Fitters reach a motor's plugs inside a robot's cast aluminium forearm through a hole in its side, and this cover closes it. The hole is 140 × 60 mm with corners of 28 mm radius, in a flat milled rim. The rim measures 162 × 82 mm outside, with corners of 10 mm radius, so it is 11 mm wide along the sides and 23 mm at the corners. Six M4 threads lie in the rim: from the hole's centre, four at 66 mm along and 35.5 mm across, and two at 35.5 mm straight across. The casting carries the forearm's loads by itself. Dust and oil mist must stay out, and the cover comes off only for service. 300 are wanted each year.

With no load to carry, the cover only has to stay flat between its screws and seal. A sheet of 2 mm S235 does that. It is laser cut, tumbled and painted with the forearm, and needs no tooling.

It is as large as the rim, 162 × 82 mm, so no edge of it stands out to catch a sleeve or a cable, and the whole 11 mm is left for a bead of silicone. That suits a joint which is seldom opened, and it saves a groove and a gasket. The corners have a 10 mm radius.

Six 4.5 mm holes match the threads. The middle pair halves the long span, where the sealant would otherwise be pressed least.

The model, in FreeCAD:

```python
"""Hand hole cover."""

import FreeCAD as App
import Part
from FreeCAD import Vector

CLEAR = {3: 3.4, 4: 4.5, 5: 5.5, 6: 6.6, 8: 9, 10: 11, 12: 13.5}


def corners(u, v, centre=(0, 0)):
    return [(centre[0] + a * u, centre[1] + b * v) for a, b in ((1, 1), (-1, 1), (-1, -1), (1, -1))]


HAND_SIZE = (140, 60)
HAND_RIM = 11
HAND_BOLTS = corners(66, 35.5) + [(0, 35.5), (0, -35.5)]
HAND_RIM_CORNER = 10

HAND_T = 2

length = HAND_SIZE[0] + 2 * HAND_RIM
width = HAND_SIZE[1] + 2 * HAND_RIM
part = Part.makeBox(length, width, HAND_T, Vector(-length / 2, -width / 2, 0))
part = part.makeFillet(HAND_RIM_CORNER, [e for e in part.Edges if e.BoundBox.ZLength > HAND_T / 2])

holes = [Part.makeCylinder(CLEAR[4] / 2, HAND_T + 2, Vector(x, y, -1)) for x, y in HAND_BOLTS]
result = part.cut(holes)
Part.show(result)
```
